A shallow cabinet on the flat flank of a gear hobbing machine's travelling column shields a valve manifold from oil and chips, and this part is its body, to which separate end plates and a hinged door, 636 mm wide and 1,472 mm high, are added. Taking the lower rear fixing thread as origin, the column has M8 threads at the corners of a rectangle 510 mm long and 1,320 mm high, and two more for the manifold at 60 and 440 mm forward and 1,000 mm up; the manifold weighs 16 kg, is 420 mm wide and stands out 114 mm from the flank. Hoses and cables up to 20 mm thick leave to the front and the rear, 120 mm up and 70 mm out from the flank, the flank is free from 100 mm below the origin to 1,500 mm above it, and 12 bodies are needed a year.

Back, sides and two front lips are one C-shaped sheet of 2 mm DC01, laser cut and bent four times. The bends are 1,480 mm long, which an ordinary brake takes, and a dozen a year need no tooling.

The box is 670 mm wide and 140 mm deep, which leaves 24 mm between the manifold and the lips. The lips are 35 mm wide. They stiffen the open front, and the door laps each by 18 mm. The 600 mm opening between them lets the 420 mm manifold go in from the front.

The back lies flat on the column. The manifold's two screws pass through it into the casting, so the thin sheet does not carry the 16 kg. Four M8 screws near the corners hold the box itself.

One 63 mm hole in each side, in line with the other, lets the hoses and cables out to front and rear. A bare edge of 2 mm sheet can chafe through a hose or cable, and an open hole lets oil and chips in round the lines. So before the lines are drawn in, each hole gets a grommet of oil-resistant NBR rubber for a 63 mm hole in 2 mm sheet, with a closed membrane. Each line gets a slit of its own in it, no longer than the line is thick, so that the rubber closes round it.

The model, in build123d:

```python
"""Valve box.

The lower rear fixing thread lies at (-1060, -460, 150); +x points forward, +z up and -y out from the flank.
"""

from math import acos, sin, tan
from typing import NamedTuple
from build123d import *

COLUMN_HALF = 460
VALVE_BOX_X, VALVE_BOX_Z, VALVE_BOX_DEPTH = (-1140, -470), (70, 1550), 140
SHEET = 2
CUT = Mode.SUBTRACT
UP = (Align.CENTER, Align.CENTER, Align.MIN)
DOWN = (Align.CENTER, Align.CENTER, Align.MAX)
WAYS = {"+z": (0, 0, 0), "-z": (180, 0, 0), "+x": (0, 90, 0), "-x": (0, -90, 0), "+y": (-90, 0, 0), "-y": (90, 0, 0)}
METRIC = {4: (0.7, 4.5, 7, 8, 3), 5: (0.8, 5.5, 8.5, 10, 4), 6: (1, 6.6, 10, 11, 5), 8: (1.25, 9, 13, 15, 6), 10: (1.5, 11, 16, 18, 8),
          12: (1.75, 13.5, 18, 20, 10), 16: (2, 17.5, 24, 26, 14), 20: (2.5, 22, 30, 33, 17), 24: (3, 26, 36, 40, 19)}


def on(way, x=0, y=0, z=0, turn=0):
    """A place whose own z axis points that way, turned about it."""
    return Pos(x, y, z) * Rot(*WAYS[way]) * Rot(0, 0, turn)


def mid(span):
    return (span[0] + span[1]) / 2


def long(span):
    return abs(span[1] - span[0])


def inset(span, by):
    return (span[0] + by, span[1] - by)


def grid(us, vs):
    return [(u, v) for u in us for v in vs]


def path(points, radii, closed=True):
    """Straight lines through the points, with an arc at each corner that has a radius."""
    points, stations = [Vector(p) for p in points], []
    for k, (p, r) in enumerate(zip(points, radii)):
        if not r:
            stations.append([p])
            continue
        a, b = (points[k - 1] - p).normalized(), (points[(k + 1) % len(points)] - p).normalized()
        half = acos(a.dot(b)) / 2
        stations.append([p + a * (r / tan(half)), p + (a + b).normalized() * (r / sin(half) - r), p + b * (r / tan(half))])
    edges = []
    for k, here in enumerate(stations):
        if len(here) == 3:
            edges.append(Edge.make_three_point_arc(*here))
        if closed or k < len(stations) - 1:
            edges.append(Edge.make_line(here[-1], stations[(k + 1) % len(stations)][0]))
    return Wire(edges)


def spot(axis, u, v, w):
    """The point at w along an axis; u and v are the other two of x, y, z, in that order."""
    return {"x": (w, u, v), "y": (u, w, v), "z": (u, v, w)}[axis]


def sketch(axis, outline, at=0):
    """A face square to an axis, from corners (u, v) or (u, v, radius)."""
    return Face(path([spot(axis, p[0], p[1], at) for p in outline], [p[2] if len(p) > 2 else 0 for p in outline]))


def prism(axis, outline, span, mode=Mode.ADD):
    extrude(sketch(axis, outline, min(span)), long(span), dir=spot(axis, 0, 0, 1), mode=mode)


def boss(axis, d, span, *centres, mode=Mode.ADD):
    with Locations(*[on("+" + axis, *spot(axis, u, v, mid(span))) for u, v in centres or [(0, 0)]]):
        Cylinder(d / 2, long(span), mode=mode)


def bore(axis, d, span, *centres):
    boss(axis, d, span, *centres, mode=CUT)


def folded(line, t=SHEET, r=0):
    """The section of a sheet bent along a line of corners; the metal lies to its left, the inner radius is r, or else t."""
    points, r = [Vector(*p) for p in line], r or t
    normals = [Vector(a.Y - b.Y, b.X - a.X).normalized() for a, b in zip(points, points[1:])]
    right, left = [], []
    for p, a, b in zip(points, [normals[0], *normals], [*normals, normals[-1]]):
        q, turn = p + (a + b) * (t / (1 + a.dot(b))), a.cross(b).Z
        radii = (0, 0) if abs(turn) < 1e-9 else (r + t, r) if turn > 0 else (r, r + t)
        right.append((p.X, p.Y, radii[0]))
        left.append((q.X, q.Y, radii[1]))
    return right + left[::-1]


class Screws(NamedTuple):
    """A pattern of socket screws: thread, length, what they pass before the thread, and the depth of their counterbores."""
    d: int
    length: int
    grip: float
    places: list
    sunk: float = 0

    @property
    def wall(self):
        return self.grip + self.sunk


def pattern(way, face, points, about=(0, 0)):
    """Places for screws whose heads look that way and bear on the plane at face."""
    return [on(way, *spot(way[1], about[0] + u, about[1] + v, face)) for u, v in points]


def within(frames, screws):
    return [frame * p for frame in frames for p in screws.places]


def drill(screws, frame=Location()):
    """Clearance holes in the piece that stands at frame."""
    with Locations(*within([frame.inverse()], screws)):
        Cylinder(METRIC[screws.d][1] / 2, screws.grip, align=DOWN, mode=CUT)
        if screws.sunk:
            Cylinder(METRIC[screws.d][3] / 2, screws.sunk, align=UP, mode=CUT)


VALVE_BOX_SCREWS = Screws(8, 16, SHEET, pattern("-y", -COLUMN_HALF - SHEET, grid(inset(VALVE_BOX_X, 80), inset(VALVE_BOX_Z, 80))))
VALVE_PORT = (VALVE_BOX_X[0] + 150, -COLUMN_HALF - VALVE_BOX_DEPTH / 2)
MANIFOLD_SCREWS = Screws(8, 80, 64, pattern("-y", -COLUMN_HALF - 64, grid((-1000, -620), [1150])))

(x0, x1), back, front = VALVE_BOX_X, -COLUMN_HALF, -COLUMN_HALF - VALVE_BOX_DEPTH
with BuildPart() as p:
    prism("z", folded([(x1 - 35, front), (x1, front), (x1, back), (x0, back), (x0, front), (x0 + 35, front)]), VALVE_BOX_Z)
    # Each side's hole takes a membrane grommet, which covers its edge and closes round the lines
    bore("x", 63, VALVE_BOX_X, (VALVE_PORT[1], VALVE_BOX_Z[0] + 200))
    drill(VALVE_BOX_SCREWS)
    drill(MANIFOLD_SCREWS)

result = p.part
```
